Design the outer terminal of a sealed diode: a wire is soldered to it outside, and it must keep the case gas-tight.

Heights are from the top of a glass ring, 3 mm deep, that is fused round your part. The glass grows 9.2 ppm/K and leaves a 3.0 mm round passage. A copper conductor comes up the middle from the chip, fixed at its foot. It is 2.2 mm across up to 1.1 mm, then thins to a soft tail of about 1.6 mm² that can reach 9.9 mm. It must carry the 40 A rms as far as the wire.

The wire's 1.5 mm tail is hooked through your part, centred 8 mm up, and pulls with 45 N along the axis or 22 N sideways. Headroom is 12 mm. The glass is fused at 1000 °C before the conductor is fitted. 300,000 a year.

The copper has to pass through the glass, so the terminal is a tube. Nickel-iron with 51% nickel grows 10 ppm/K, close to the glass. Drawn tube, 3 mm across with a 0.2 mm wall, only needs parting off, and leaves 0.2 mm a side round the conductor.

It stays round to 1.1 mm above the glass, so pressing does not disturb the seal. A gradual pinch then leads to a flat lug, 4.5 × 0.8 mm, about the width that a 3 mm tube gives when pressed. The copper fills it to the tip.

The lug is brazed over its whole flat, then pierced at 1.8 mm. About 1.9 mm of brazed flat remains below the hole, so the case stays shut. There is 1.0 mm of metal from the hole to the tip.

Sideways load bends the lug's root, 2.8 mm below the hole's centre, to about 170 MPa. The alloy yields at roughly 250.

The part in CadQuery (millimetres):

```python
"""Terminal. Heights count from the diode's seating face; the top of the glass ring is at CAP_TOP."""

from math import sqrt
import cadquery as cq

CAP_TOP = 12.7
SEAL_T = 3
TUBE_D, TUBE_WALL = 3, 0.2
TUBE_FROM = CAP_TOP - SEAL_T - 0.3
ROUND_TO, PINCH_TO, LUG_FROM, LUG_TIP = 13.8, 17.4, 17.9, 22.6  # the tip is taller than the 20.3 of DO-4, the diode's standard outline
HOLE_D = 1.8
HOLE_AT = 20.7
LUG_T, LUG_W = 0.8, 4.5
PINCH = [(ROUND_TO, TUBE_D, TUBE_D, 0.2, sqrt(TUBE_D ** 2 - 0.2 ** 2)), (15.8, 3.4, 1.8, 1.4, 2.1), (PINCH_TO, 4, 1.6, 3, 1.3)]
LUG = [(LUG_FROM, 4.2), (18.4, 4.4), (19.2, LUG_W), (LUG_TIP, LUG_W)]  # height, width


def make_pinch(wall=0):
    """Where the tube goes from round to flat, dented on both sides; with wall, the room inside it."""
    sections = []
    for z, width, middle, dent, ridge in PINCH:
        x, y = (1 - 2 * wall / width) / 2, (1 - 2 * wall / middle) / 2
        section = (
            cq.Workplane("XY", origin=(0, 0, z))
            .moveTo(dent * x, -ridge * y)
            .threePointArc((width * x, 0), (dent * x, ridge * y))
            .threePointArc((0, middle * y), (-dent * x, ridge * y))
            .threePointArc((-width * x, 0), (-dent * x, -ridge * y))
            .threePointArc((0, -middle * y), (dent * x, -ridge * y))
            .close()
        )
        sections.append(section.val())
    return cq.Workplane(obj=cq.Solid.makeLoft(sections))


def make_pressed_end(wall=0):
    """The pinch and the pierced lug; with wall, the room inside them."""
    pinch = make_pinch(wall)
    sections = [pinch.faces(">Z").val().outerWire()]
    r = LUG_T / 2 - wall
    for z, width in LUG:
        x = width / 2 - wall
        section = (
            cq.Workplane("XY", origin=(0, 0, z))
            .moveTo(x - r, -r)
            .threePointArc((x, 0), (x - r, r))
            .lineTo(r - x, r)
            .threePointArc((-x, 0), (r - x, -r))
            .close()
        )
        sections.append(section.val())
    lug = cq.Workplane(obj=cq.Solid.makeLoft(sections, True))
    hole = cq.Workplane("XZ").center(0, HOLE_AT).circle(HOLE_D / 2).extrude(LUG_T, both=True)
    return pinch.union(lug).cut(hole)


end, room = make_pressed_end(), make_pressed_end(TUBE_WALL)
tube = (
    cq.Workplane("XY", origin=(0, 0, TUBE_FROM))
    .circle(TUBE_D / 2)
    .circle(TUBE_D / 2 - TUBE_WALL)
    .extrude(ROUND_TO - TUBE_FROM)
)

result = end.cut(room).union(tube)
```
